Closed end of a bellows in a rotary feedthrough. It is pushed round a circle from outside, in air, and pushes a crank pin inside, in vacuum; it doesn't spin. Datum: the plane where the bellows ends.

- Bellows: 19 outside, 12 inside, foil 0.08, joined gas-tight at its rim.
- Crank, entering from the bellows: 8 mm across up to 3.1, then 4.8, then a 4 mm pin.
- Two 4 x 8 x 3 bearings, fixed on the pin, from 4.7 to 10.7. The cap slides over them unseen.
- Outside, one 10 x 15 x 4 bearing from 5.9 to 9.9, slid on from the closed end. Beyond it, a ring with a 10.6 bore surrounds the cap.
- A roof lies at 13.1.
- Loads: 62 N sideways, 25 N from a spring toward the bellows, one atmosphere.
- Leak below 1e-9 mbar l/s. 500 a year.

The outer bearing sits almost directly round the inner pair, so the 62 N goes straight through the wall and hardly tips the cap. Between a 9.995 mm outside and an 8.005 mm bore, that wall is 1 mm thick. Both are push fits, since the bearings are pressed on their other rings.

I turn the cap from 304 in one piece, so the only joint is at the bellows. There, a lip 19 mm across and 0.25 mm thick stands out from a 17.5 mm root; it melts evenly with the thin foil, and a laser reaches it from the side.

An 11.2 mm cuff stops the outer bearing at 5.9 mm. The mouth is 9.2 mm, to clear the crank's 8 mm tail, and 0.5 mm chamfers there and at the bearing bore guide the cap over bearings nobody can see. At the closed end, a 7 mm relief keeps the inner ring free. The roof is 0.9 mm thick, ample for one atmosphere on 7 mm.

CAD program (CadQuery, mm):

```python
"""Cap."""

import cadquery as cq

PUSH = 0.005  # the clearance of a push fit in the drive
BREAK = 0.2  # broken edges
PIN_BEARING_D = 8
ORBIT_BORE = 10
BELLOWS_D = 19
LIP_T, LIP_ROOT_D = 0.25, 17.5  # the bellows' last foil lies on this lip, and is welded to it rim to rim
CAP_L, CAP_PLATE, CAP_SEAT, CAP_RELIEF_D, CAP_ROOF = 12, 1, 10.7, 7, 0.9
CUFF_D, CUFF_L, CUFF_BORE, CUFF_DEPTH, CAP_LEAD_IN = 11.2, 5.9, 9.2, 3.8, 0.5


def boss(d, z0, z1):
    return cq.Workplane("XY", origin=(0, 0, z0)).circle(d / 2).extrude(z1 - z0)


def rims(part, *places):
    """The round edges at each (diameter, z)."""
    return part.edges("%CIRCLE").filter(
        lambda e: any(abs(2 * e.radius() - d) + abs(e.Center().z - z) < 1e-3 for d, z in places)
    )


cap = (
    boss(BELLOWS_D, 0, LIP_T)
    .union(boss(LIP_ROOT_D, LIP_T, CAP_PLATE))
    .union(boss(CUFF_D, CAP_PLATE, CUFF_L))
    .union(boss(ORBIT_BORE - PUSH, CUFF_L, CAP_L))
    .cut(boss(CUFF_BORE, 0, CUFF_DEPTH))
    .cut(boss(PIN_BEARING_D + PUSH, CUFF_DEPTH, CAP_SEAT))
    .cut(boss(CAP_RELIEF_D, CAP_SEAT, CAP_L - CAP_ROOF))
)
cap = rims(cap, (ORBIT_BORE - PUSH, CAP_L)).chamfer(BREAK)
cap = rims(cap, (CUFF_BORE, 0), (PIN_BEARING_D + PUSH, CUFF_DEPTH)).chamfer(CAP_LEAD_IN)

result = cap
```
